We need the long wire that runs along the top of each wall of a 3 m mesh cable tray. It also carries the tray's snap-in coupler at one end.

Measure x along the tray from the joint's centre, and inward from the wire's main line towards the cables. Frames of 3.9 mm stainless 304 wire cross it at x 100 to 3,000, every 100 mm, with axes 3.6 mm inward. Two coupler wires cross at x ±4, 1.9 mm inward; this wire must pass on their cable side, with axes 3.6 mm apart.

The next length's matching wire lies on the same line and ends at x 8. Its end frame crosses at x 0, 3.6 mm inward, and this wire must pass inside that too. That frame's two ends hook inward above this wire, their tips 12.1 mm inward at the back wall and 12.6 mm at the front, and this wire must spring past them as the coupler is pressed down. Joining pushes the coupler 2.5 mm inward, and this wire must push back.

Under cables, the wire bends by 1.4 N·m between frames. Cables are dragged past its ends, and the tray is hosed down. Yearly need: 40,000.

One wire serves as girder and spring, so it is 3.9 mm stainless 304, lightly drawn to 650 MPa yield and welded at every crossing. The cable load gives 1,400 / 5.82 = 240 MPa.

From just short of the first frame it splays outward, reaching 2.5 mm at x 19. Then it cranks 8 mm inward at 45 degrees, down to x 11, clear of the next length's wire end at x 8. The finger beyond lies 5.5 mm inward, on the cable side of the coupler wires. Joining presses it to 8 mm as drawn. The coupler welds sink a last 0.5 mm that is not drawn, so it ends at 7.5 mm and just touches the mating end frame, with 7.5 - 3.6 = 3.9 mm between axes. Treated as a cantilever 96 mm long, the wire then sees 3 x 190,000 x 1.95 x 2.5 / 96² = 300 MPa. Passing the mating hook bends it further for a moment: at the front to 12.6 + 1.95 = 14.55 mm, or 9.05 mm from rest. With the first frame and the hook rigid, that would be 3 x 190,000 x 1.95 x 9.05 / 96² = 1,090 MPa, well over yield. The snap therefore counts on the frames and the hook flexing too, which is to be tested.

The last 4 mm turn outward, so the cut end points away from the cables. Both ends have 0.3 mm chamfers. The plain end runs 8 mm past its last weld. All bends share one plane and a 4 mm radius, so one die can crank the end.

The part in build123d (millimetres):

```python
"""Upper wire."""

from math import cos, radians, sin, tan
from build123d import *

WIRE = 3.9
CORNER_R, JOGGLE_R = 6, 4
DEBURR = 0.3  # chamfer on cut ends
SET_DOWN = 0.8
UPSET = 0.5  # last part of the set-down, not drawn: the wires are sized to give the section after it
LAYER = WIRE - SET_DOWN + UPSET  # between the axes of crossing wires
PITCH = 100
LENGTH = 3000  # joint's centre to the last frame
STUB = 8  # long wires past their last weld
INSET = WIRE + UPSET  # brings a coupler wire just inside the next tray's long wires
TOP_SPLAY = 2.5
CRANK = INSET + LAYER  # brings a finger inside the end wire
CRANK_X = 11
TIP_X = -10.5
TIP = 4  # ends clear of the next tray's long wire
RAMP = 45  # slope of the crank and the tip, in degrees


def ramp(rise):
    return rise / tan(radians(RAMP))


def long_path(splay=0, tip_x=TIP_X, last_weld=LENGTH):
    """Corners (along, outward) of a long wire, from the tip of its finger to the plain end."""
    finger = splay - CRANK
    tip = (tip_x - TIP * cos(radians(RAMP)), finger + TIP * sin(radians(RAMP)))
    knee = (CRANK_X + ramp(CRANK), splay)
    root = [(PITCH - WIRE, 0)] if splay else []
    return [tip, (tip_x, finger), (CRANK_X, finger), knee, *root, (last_weld + STUB, 0)]


def bend_radii(corners):
    legs = [Vector(b) - Vector(a) for a, b in zip(corners, corners[1:])]
    return [CORNER_R if round(a.get_angle(b)) == 90 and min(a.length, b.length) > 2 * CORNER_R else JOGGLE_R
            for a, b in zip(legs, legs[1:])]


corners = long_path(TOP_SPLAY)

with BuildPart() as wire:
    with BuildLine() as axis:
        FilletPolyline(*corners, radius=bend_radii(corners))
    with BuildSketch(Plane(corners[0], z_dir=Vector(corners[1]) - Vector(corners[0]))):
        Circle(WIRE / 2)
    sweep(path=axis.wire())
    chamfer(wire.faces().filter_by(GeomType.PLANE).edges(), DEBURR)

result = wire.part
```
